A laser gauge folds its swept beam through 90° with a front-surface mirror, 10 × 10 × 2 mm, and needs a support that holds this mirror upright on the gauge's bench. The beam runs 11 mm above the bench and must meet the middle of the mirror; the bench offers a vertical hole, 6 mm in diameter and 9 mm deep, whose axis lies 2 mm behind the reflecting face, and a cover leaves 22.5 mm of height. The mirror's direction is set once, when the beam is aligned, and must then stay put beside a motor running at 3,000 rpm; stray reflections of the 650 nm light would disturb the measurement, the room is at 10 to 35 °C, and 20 supports are needed a year.

What matters here is the mirror's height, its squareness to the bench and a free choice of angle during alignment. A round post gives all three, so I turn it from 6061 aluminium and mill one flat.

The stem is 5.95 mm in diameter and 8 mm long. It turns in the 6 mm hole until the beam runs true, and is then glued. It stops 1 mm short of the hole's bottom, so that the shoulder of the 10 mm body sits on the bench and sets the post upright.

The body rises 16 mm. Its upper 10 mm are cut away to the axis, which leaves a flat 10 mm wide for the mirror's back and a ledge 6 mm above the bench for its foot. The mirror's middle thus comes at 6 + 5 = 11 mm, the height of the beam, with no adjustment. As the flat lies on the axis, the 2 mm glass puts the reflecting face where it is wanted.

Matt black paint keeps the post from scattering light. The stem, the underside of the shoulder and the flat are masked and stay bare: a coat of 0.05 mm would make the stem 6.05 mm thick, too much for its 6 mm hole, and an uneven coat under the shoulder or the mirror would tilt the glass.

The model, in OpenSCAD:

```openscad
// Mirror post.

$fn = 96;

BEAM_Z = 884;
BENCH_Z = 873;
BEAM_H = BEAM_Z - BENCH_Z;
MIRROR_SIZE = 10;
MIRROR_STEM = 6;
MIRROR_STEM_L = 8;

eps = 0.01;

module post() {
    difference() {
        union() {
            cylinder(d = MIRROR_SIZE, h = BEAM_H + MIRROR_SIZE / 2);
            translate([0, 0, -MIRROR_STEM_L])
                cylinder(d = MIRROR_STEM - 0.05, h = MIRROR_STEM_L + eps);
        }
        translate([0, -MIRROR_SIZE, BEAM_H - MIRROR_SIZE / 2])
            cube([MIRROR_SIZE, 2 * MIRROR_SIZE, 1.5 * MIRROR_SIZE]);
    }
}

post();
```
